In the folding side of a wagon, this bar hangs the middle of the floor from the linkage. Measured from its lower pivot, an 8 mm shoulder on the floor's cross rod, it crosses a longer bar on a 6 mm rivet at 211.9 mm and meets a link on another 6 mm rivet at 322.9 mm. Neighbouring bars lie in layers 11.9 mm apart, with 1.6 mm washers between them. Separate caps round off both ends. The worst floor load pulls it with about 420 N along its length, and it takes knocks when the wagon is folded by hand. Twenty a year, for dry outdoor use.

The load is almost pure tension, so strength is easy and weight decides. I saw the bar from 20 × 10 × 1 mm S235 tube. A solid bar of that size would weigh about 0.5 kg instead of 0.13 kg.

The 10 mm thickness follows from the layers: 11.9 − 1.6 leaves 10.3 mm, so 0.3 mm remains for play and powder coat. The 20 mm side lies in the plane of the fold, where the bar is most likely to be bent by hand.

The holes are 8.4 mm for the rod's shoulder and 6.4 mm for the two rivets, which leaves room for the coat. At the large hole about 33 mm² of steel remains, so 420 N gives 13 MPa. A rivet bears on two 1 mm walls with 420 / 12 = 35 MPa.

Both ends run 9 mm past their pivots and stay open for the caps. All three holes are drilled in one jig, because their spacing sets how the sides fold.

CAD program (FreeCAD, mm):

```python
"""Short bar."""

import math

import FreeCAD as App
import Part
from FreeCAD import Vector

BAR_TUBE = (20, 10, 1, 4)
DRIVE_Y, HANDLE_END_Y = 10, 760
MID_Y = (DRIVE_Y + HANDLE_END_Y) / 2
PIVOT_HOLE, ROD_HOLE = 6.4, 8.4
LOW_Z, ROD_Z, PEAK_Z = 268, 258, 483
CROSS_AT, BAR_TAIL, BAR_END = 238, 111, 9


def toward(a, b, length):
    """The point that lies so far from a on the line to b."""
    return tuple(p + (q - p) * length / math.dist(a, b) for p, q in zip(a, b))


LOW, ROD, PEAK = (DRIVE_Y, LOW_Z), (MID_Y, ROD_Z), (MID_Y, PEAK_Z)
CROSS = toward(LOW, PEAK, CROSS_AT)
ELBOW = toward(CROSS, ROD, -BAR_TAIL)
SHORT_BAR = math.dist(ROD, ELBOW)


def rounded_bar(width, height, radius, start, end):
    """A solid bar along X with its long edges rounded."""
    box = Part.makeBox(end - start, width, height, Vector(start, -width / 2, -height / 2))
    middle = (start + end) / 2
    long_edges = [e for e in box.Edges if abs(e.CenterOfMass.x - middle) < 1e-3]
    return box.makeFillet(radius, long_edges)


def tube(size, start, end, holes=()):
    """A sawn tube along X, with holes through both walls along Z."""
    width, height, wall, radius = size
    piece = rounded_bar(width, height, radius, start, end)
    piece = piece.cut(rounded_bar(width - 2 * wall, height - 2 * wall, radius - wall, start, end))
    for x, diameter in holes:
        piece = piece.cut(Part.makeCylinder(diameter / 2, 2 * height, Vector(x, 0, -height)))
    return piece


result = tube(BAR_TUBE, -BAR_END, SHORT_BAR + BAR_END,
              [(0, ROD_HOLE)] + [(x, PIVOT_HOLE) for x in (SHORT_BAR - BAR_TAIL, SHORT_BAR)])
Part.show(result)
```
